On a crawler's camera head, this bracket turns with the pan servo and carries the tilt servo.

1. Datum: the pan axis, on the face of the servo's horn; x forward, y left, z up.
2. The horn is 20 mm across, with four M3 threads on a 14 mm circle, at 45° to x. Its centre screw has a 5.7 mm head.
3. The tilt axis lies along y at x = 3.5, z = 14. The tilt servo's case is 40 mm long, from x = −26.5 to 13.5, and comes down to z = 4. Its lugs bear at y = 18.5, with holes at x = −30.5 and 17.5, z = 9 and 19. Its horn's face is at y = 36.
4. On the tilt axis, a bush held by an M3 screw stands on a face at y = −17.8.
5. A push on the camera loads the tilt horn with 25 N up or down.
6. A wall stands 63 mm behind the pan axis; the bracket swings 90° each way.
7. 150 a year.

The servo needs support at its lugs and its yoke needs a second pivot opposite, so the bracket is a U: a floor on the horn, a wall behind and two ears in front. One 1.9 mm blank of 5052 gives all of it with bends of 2 mm radius, and its corners swing within 41 mm.

The ears leave 40.8 mm between them for the servo's case, and the floor is cut back there. That leaves each ear 8.6 mm wide, and 5.2 mm across a lug hole, the weakest section. With 25 N at the horn, 17.5 mm out, the pair sees 440 / 6.3 = 70 MPa there, against a yield of 193.

The lug holes are drilled after bending, so that the bends' scatter doesn't shift them. The pivot hole takes a clinch nut, as the servo leaves no room for a spanner behind the wall. A 6.5 mm hole in the floor clears the horn's centre screw. The back wall also has three spare 3.4 mm holes.

CAD program (CadQuery, mm):

```python
"""Pan bracket."""

import cadquery as cq

M3_CLEAR = 3.4
CLINCH_HOLE = 4.2
SHEET, BEND_R = 1.9, 2
SERVO_L = 40
SERVO_AXIS = 10
LUG_TOP = 14.5
LUG_T = 3
LUG_HOLES = (48, 10)
HORN_SCREW_R = 7
HORN_CENTRE_HOLE = 6.5
PAN_AT, PAN_Z = (108, -35), 118.5
TILT_X, TILT_Z, TILT_HORN_Y = 111.5, 132.5, 1
BRACKET_L, BRACKET_BACK_Y, BRACKET_TOP, BRACKET_GAP, BRACKET_FRONT_Y = 58, -52.8, 143, 40.8, -22
BRACKET_HOLES = [(-20, 0), (-20, 6.5), (-27, 0)]  # spare ones, from the pivot

SERVO_MIDDLE = SERVO_AXIS - SERVO_L / 2
BRACKET_X = TILT_X + SERVO_MIDDLE
EAR_Y = TILT_HORN_Y - LUG_TOP - LUG_T
BRACKET_BENDS = (BRACKET_BACK_Y + SHEET + BEND_R - PAN_AT[1], EAR_Y - SHEET - BEND_R - PAN_AT[1])

(back, front), middle, rise = BRACKET_BENDS, BRACKET_X - PAN_AT[0], SHEET + BEND_R
top = BRACKET_TOP - PAN_Z
pivot_x, pivot_z = TILT_X - PAN_AT[0], TILT_Z - PAN_Z

# the bent sheet: back wall, floor and front wall
bracket = (
    cq.Workplane("YZ", origin=(middle, 0, 0))
    .moveTo(back - rise, top)
    .lineTo(back - rise, rise)
    .tangentArcPoint((rise, -rise))
    .lineTo(front, 0)
    .tangentArcPoint((rise, rise))
    .lineTo(front + rise, top)
    .lineTo(front + BEND_R, top)
    .lineTo(front + BEND_R, rise)
    .tangentArcPoint((-BEND_R, -BEND_R))
    .lineTo(back, SHEET)
    .tangentArcPoint((-BEND_R, BEND_R))
    .lineTo(back - BEND_R, top)
    .close()
    .extrude(BRACKET_L / 2, both=True)
)

# the gap that leaves two ears for the servo's lugs
gap = (
    cq.Workplane("XY", origin=(middle, BRACKET_FRONT_Y - PAN_AT[1] + 5, 0))
    .rect(BRACKET_GAP, 10)
    .extrude(top)
    .edges("|Z")
    .fillet(1)
)
bracket = bracket.cut(gap).edges("|Y and >Z").fillet(2)

# the pan servo's horn
horn_holes = (
    cq.Workplane("XY")
    .circle(HORN_CENTRE_HOLE / 2)
    .polarArray(HORN_SCREW_R, 45, 360, 4)
    .circle(M3_CLEAR / 2)
    .extrude(SHEET)
)

# the pivot in the back wall
pivot_holes = (
    cq.Workplane("XZ", origin=(pivot_x, back - BEND_R, pivot_z))
    .circle(CLINCH_HOLE / 2)
    .pushPoints(BRACKET_HOLES)
    .circle(M3_CLEAR / 2)
    .extrude(SHEET)
)

# the servo's lugs on the ears
ear_holes = (
    cq.Workplane("XZ", origin=(middle, front + rise, pivot_z))
    .rarray(*LUG_HOLES, 2, 2)
    .circle(M3_CLEAR / 2)
    .extrude(SHEET)
)

result = bracket.cut(horn_holes).cut(pivot_holes).cut(ear_holes)
```
